A small circuit board sits at the root of a prosthetic thumb and needs a cover that also relieves its cable.

The board's seat is a metal drum, Ø27.4, with two flats 7 mm either side of its axis. Along that axis the round faces reach 9.3 mm behind the middle and 6.8 mm ahead of it. The board, 19 x 18 mm, lies on one flat, and its top is 8.5 mm from the axis. One component stands 2 mm higher. Another part moves 1.2 mm from the opposite flat, so very little may stand out there. Its 8 mm shaft and a stop peg enter this flat, and take up 4.1 mm ahead of the middle and behind it.

A soft cable, 2.2 mm thick, leaves over the board's rear edge, 4.5 mm to one side of the drum's middle. It flexes whenever the thumb closes, and that must not work on its joints. The cover must come off for repair. 300 a year.

The drum's own curve already arches over the board, so the cover is a band with that inside radius, 13.7 mm, and a 1.1 mm wall. Under it the board and its tall component have room without any bulge.

The band runs round more than half the drum and stops 6.5 mm from the axis on the far side, just short of the free flat. It is 13.4 mm wide, to suit the drum's shorter end. Two cable ties, 1 mm thick over that flat, hold it, and cutting them frees the board. They are 2.5 mm wide and centred 5.4 mm from the middle, which clears shaft and peg by only 0.1 mm, so they are drawn tight flush with the band's edges. A 5.3 x 9 mm window lies between the ties. Besides this window, 5.6 mm of the board's 19 mm length stay bare at the band's ends, so the board's designer is asked for an acrylic conformal coating, 0.05 mm thick, brushed on after soldering and dry before the band goes on.

At the rear edge a saddle reaches down to 0.2 mm from the board, which leaves room for the coating. Its 2.2 mm groove clamps the cable on the board. With 2.4 mm of height between groove and board, a 2.2 mm cable could slide and pull on its joints, so the groove's floor lies 0.6 mm nearer, 1.8 mm from the board, and squeezes the cable by 0.4 mm. Then the bending happens outside; the hold against a pull is to be tested. Sintered PA12 makes band and saddle in one piece without a mould.

The part in FreeCAD (millimetres):

```python
"""Board wrap."""

import math
import FreeCAD as App
import Part
from FreeCAD import Vector


SINTER_GAP = 0.2  # play at each face of a sintered piece
BOARD_T = 1
DRUM_R = 13.7
DRUM_HALF = 7
WRAP_T = 1.1
WRAP_HALF = 6.7
TIE_X = 5.4
TIE_W = 2.5
SADDLE_X, SADDLE_AT, SADDLE_W, LEAD_D = (-8, -4.5), (-9.2, 4.5), 5, 2.2  # the groove squeezes the cable by 0.4
BOARD_PAD_T = 0.5


def leg(a, b):
    """The other leg of a right triangle with hypotenuse a."""
    return math.sqrt(a ** 2 - b ** 2)


def arc(a, b, c):
    return Part.Arc(a, b, c).toShape()


outer_r = DRUM_R + WRAP_T

# open ring around the drum
x = -WRAP_HALF
y = DRUM_HALF - 0.5
outer_z = leg(outer_r, y)
inner_z = leg(DRUM_R, y)
profile = Part.Wire([
    arc(Vector(x, y, outer_z), Vector(x, -outer_r, 0), Vector(x, y, -outer_z)),
    Part.makeLine(Vector(x, y, -outer_z), Vector(x, y, -inner_z)),
    arc(Vector(x, y, -inner_z), Vector(x, -DRUM_R, 0), Vector(x, y, inner_z)),
    Part.makeLine(Vector(x, y, inner_z), Vector(x, y, outer_z)),
])
wrap = Part.Face(profile).extrude(Vector(2 * WRAP_HALF, 0, 0))

# saddle that clamps the cable on the board
x = SADDLE_X[0]
top = -DRUM_HALF - BOARD_PAD_T - BOARD_T - SINTER_GAP
groove_y, mid_z = SADDLE_AT
low_z, high_z = mid_z - SADDLE_W / 2, mid_z + SADDLE_W / 2
lead_r = LEAD_D / 2
low_rim = Vector(x, -leg(outer_r, low_z), low_z)
mid_rim = Vector(x, -leg(outer_r, mid_z), mid_z)
high_rim = Vector(x, -leg(outer_r, high_z), high_z)
groove_low = Vector(x, groove_y, mid_z - lead_r)
groove_high = Vector(x, groove_y, mid_z + lead_r)
lower = Part.makePolygon([low_rim, Vector(x, top, low_z), Vector(x, top, mid_z - lead_r), groove_low])
upper = Part.makePolygon([groove_high, Vector(x, top, mid_z + lead_r), Vector(x, top, high_z), high_rim])
profile = Part.Wire(
    lower.Edges
    + [arc(groove_low, Vector(x, groove_y - lead_r, mid_z), groove_high)]
    + upper.Edges
    + [arc(high_rim, mid_rim, low_rim)]
)
saddle = Part.Face(profile).extrude(Vector(SADDLE_X[1] - SADDLE_X[0], 0, 0))
wrap = wrap.fuse(saddle).removeSplitter()

# window over the board
window_w = 2 * TIE_X - TIE_W - 3
window = Part.makeBox(window_w, 20, 9, Vector(-window_w / 2, -20, -9))
window = window.makeFillet(1, [e for e in window.Edges if e.BoundBox.YLength > 19])
wrap = wrap.cut(window)

result = wrap
Part.show(result)
```
